Our survey drone's camera hangs on four soft rubber balls, and this part joins it to them. 40 a year.

Datum: the middle of the balls' 80 mm square, in the plane where the balls rest on the part; z up. Each ball is 14 mm across and snaps into a 7 mm hole in a 2 mm wall. The plate that they hang from is 10 mm higher.

The camera is 72 wide, 44 long and 38 high, weighs 170 g and looks down. It has an M4 thread in each side, on an axis at z = -63.

If the balls tear, two 6 mm posts at (27, -27) and (-27, 27) must catch the part: they end at z = -5 in 11 mm washers, and must not touch it in normal flight. A hard landing is taken as 17 g, or 33 N for the camera and the part's own 26 g.

Two leg springs, 17 mm across, hang down to z = -8 at (±10, -34).

The part links four eyes, two catches and a yoke in three directions, at 40 a year and under a small load. It is sintered in one piece in PA12, flange down.

The top is a cross of ribs, 7 mm wide and 5 mm deep, along the square's diagonals, which keeps clear of the leg springs. It thins to 2 mm at the four eyes, where the balls snap in.

On one diagonal two 16 mm eyes surround the posts. Their 9 mm holes leave 1.5 mm all round, and the washers wait 3 mm below; being 11 mm across, they can't pass. If the part drops on them, 33 N in the middle of a 76 mm span bends the rib with about 22 MPa.

A stem of 20 × 18 mm goes down to the yoke. It is hollow and open below, so the powder falls out. The yoke's arms are 4.9 mm thick and stand 72.2 mm apart for the camera, with 4.5 mm holes in round ends.

The part in CadQuery (millimetres):

```python
"""Camera fork. z = 0 is the top of the eyes for its balls, and the ribs rise 3 mm above it. The middle of the balls' square is at x = 0, y = -40."""

from math import sqrt
import cadquery as cq

ARM_Z = 261
BELLY_H = 57
M4_CLEAR = 4.5
BOND = 0.1
BELLY_T = 2
BELLY_GAP = 2
BELLY_Z = ARM_Z - BELLY_H - BELLY_GAP  # height of the upper face of the aircraft's belly plate
PLATE_T = 2
ISOLATOR_H = 28
PAYLOAD_Z = BELLY_Z - BELLY_T - ISOLATOR_H - PLATE_T
DAMPER_SQUARE = 80
DAMPER_D = 14
DAMPER_GAP = 10
DAMPER_HOLE = 7
CATCH_AT = 27
CATCH_HOLE = 9
CATCH_EYE = 16
FORK_Y, FORK_W, FORK_T, FORK_DEEP, FORK_TOP, FORK_ARM, STEM = -40, 82, 5, 18, 128, (7, 5), (20, 18)
FORK_Z = PAYLOAD_Z - DAMPER_GAP
CAMERA = (72, 44, 38)
CAMERA_Z = 97


def quarters(x, y):
    return [(x, y), (-x, y), (-x, -y), (x, -y)]


DAMPER_HOLES = [(x, FORK_Y + y) for x, y in quarters(DAMPER_SQUARE / 2, DAMPER_SQUARE / 2)]
FORK_CATCHES = [(s * CATCH_AT, FORK_Y - s * CATCH_AT) for s in (1, -1)]


def cross(length, width):
    return cq.Sketch().push([(0, FORK_Y)]).rect(length, width, angle=45).rect(length, width, angle=135).reset()


top, pivot, (wide, deep), rib = FORK_TOP - FORK_Z, CAMERA_Z - FORK_Z, FORK_ARM, DAMPER_SQUARE * sqrt(2) - DAMPER_D - 2

eyes = (
    cross(DAMPER_SQUARE * sqrt(2), wide)
    .push(DAMPER_HOLES)
    .circle(DAMPER_D / 2)
    .circle(DAMPER_HOLE / 2, mode="s")
    .reset()
    .clean()
)
ribs = cross(rib, wide).push(FORK_CATCHES).circle(CATCH_EYE / 2).reset().clean()

stem = (
    cq.Workplane("XY", origin=(0, FORK_Y, top - 1))
    .rect(*STEM)
    .extrude(deep - PLATE_T - (top - 1))
    .edges("|Z")
    .fillet(4)
)

opening = (
    cq.Workplane("XY", origin=(0, FORK_Y, top - FORK_T - FORK_W))
    .box(CAMERA[0] + 2 * BOND, FORK_DEEP + 2, FORK_W, centered=(True, True, False))
    .edges("|Y")
    .fillet(3)
)
yoke = (
    cq.Workplane("XY", origin=(0, FORK_Y, pivot))
    .box(FORK_W, FORK_DEEP + 2, top - pivot, centered=(True, True, False))
    .edges("|Y and >Z")
    .fillet(FORK_T + 3)
    .cut(opening)
)
for s in (-1, 1):
    yoke = yoke.union(
        cq.Workplane("YZ", origin=(s * FORK_W / 2, FORK_Y, pivot))
        .circle(FORK_DEEP / 2 + 1)
        .extrude(-s * (FORK_T - BOND))
    )
pivot_holes = cq.Workplane("YZ", origin=(0, FORK_Y, pivot)).circle(M4_CLEAR / 2).extrude(FORK_W / 2, both=True)

catch_holes = cq.Workplane("XY").pushPoints(FORK_CATCHES).circle(CATCH_HOLE / 2).extrude(deep, both=True)

bore = (
    cq.Workplane("XY", origin=(0, FORK_Y, -PLATE_T))
    .rect(STEM[0] - 5, STEM[1] - 5)
    .extrude(top - FORK_T)
    .edges("|Z")
    .fillet(2)
)

fork = (
    cq.Workplane("XY", origin=(0, 0, -PLATE_T))
    .placeSketch(eyes)
    .extrude(PLATE_T)
    .union(cq.Workplane("XY", origin=(0, 0, -PLATE_T)).placeSketch(ribs).extrude(deep))
    .union(stem)
    .union(yoke)
    .cut(catch_holes)
    .cut(pivot_holes)
    .cut(bore)
)

result = fork
```
